Closes the right side of the lower box of a bench screw feeder. Inside, a 24 V power supply rated at 108 W cools itself without a fan.

Datum: the side's lower front corner, with y rearward and z up.
- The side is 234 mm long and 97 mm high; the panel ends flush with it.
- It lies on the flanges of base, deck and front panel. Their M3 threads are at (y, z) = (6.5, 26.5), (6.5, 74.5), (50, 8), (50, 90), (197, 8) and (197, 90).
- The box holds mains wiring, so the panel must be earthed. Toothed washers under the heads of the two lowest screws, at (50, 8) and (197, 8), bite through its coat and join it to the earthed base.
- The hood above stands 2.5 mm outside these flanges. The panel may not stand out further, screw heads aside.
- The supply lies 5 mm inside the panel, from y = 83.5 to 212.5 and z = 2 to 32. Its warm air must get out.
- Fingers and the heads of stray M3 screws (5.6 mm) must stay out.
- Indoor use, handled daily. 1,200 a year.

This is a flat cover with a cooling job, so I cut it by laser from 1.5 mm DC01 sheet. It needs no bends, because the neighbours' flanges stiffen it along three edges, and 1.5 mm stays inside the 2.5 mm that the hood allows.

Six 3.4 mm holes take the M3 screws. Nine upright slots, 40 x 3 mm at 12 mm pitch, lie beside the supply from y = 94.5 to 193.5. They run from z = 21 to 61, so most of their length is above the supply's top at 32, where the warm air gathers. Together they open about 1,060 mm². A width of 3 mm stops fingers and screw heads.

The outline has 1 mm corners. Its edges and those of the slots are broken by 0.3 mm on both faces, so they don't cut hands and the powder coat covers them.

CAD program (CadQuery, mm):

```python
"""Right panel.

x runs outward from its inner face, y rearward from its front edge and z up from its top edge: z is 97 less than from the brief's datum.
"""

import cadquery as cq

CLEAR = {1.6: 1.8, 2: 2.4, 2.5: 2.9, 3: 3.4, 4: 4.5}  # clearance holes
BOX_H = 97
DEPTH = 234
SHEET = 1.5
EDGE_BREAK = 0.3  # brushed onto the edges of the outline and the slots
BASE_SCREW_Z, DECK_SCREW_Z = -89, -7
SIDE_SCREW_Y = (50, 197)
RETURN_SCREWS = [(6.5, -70.5), (6.5, -22.5)]
VENTS = [(96 + 12 * k, -56) for k in range(9)]

SIDE_SCREWS = [*RETURN_SCREWS, *[(y, z) for z in (BASE_SCREW_Z, DECK_SCREW_Z) for y in SIDE_SCREW_Y]]

# The screw holes come after the chamfer: they stay as the laser cuts them
panel = (
    cq.Workplane("YZ")
    .moveTo(DEPTH / 2, -BOX_H / 2)
    .rect(DEPTH, BOX_H)
    .extrude(SHEET)
    .edges("|X")
    .fillet(1)
    .pushPoints(VENTS)
    .slot2D(40, 3, 90)
    .cutBlind(SHEET)
    .faces("<X or >X")
    .edges()
    .chamfer(EDGE_BREAK)
    .pushPoints(SIDE_SCREWS)
    .circle(CLEAR[3] / 2)
    .cutBlind(SHEET)
)

result = panel
```
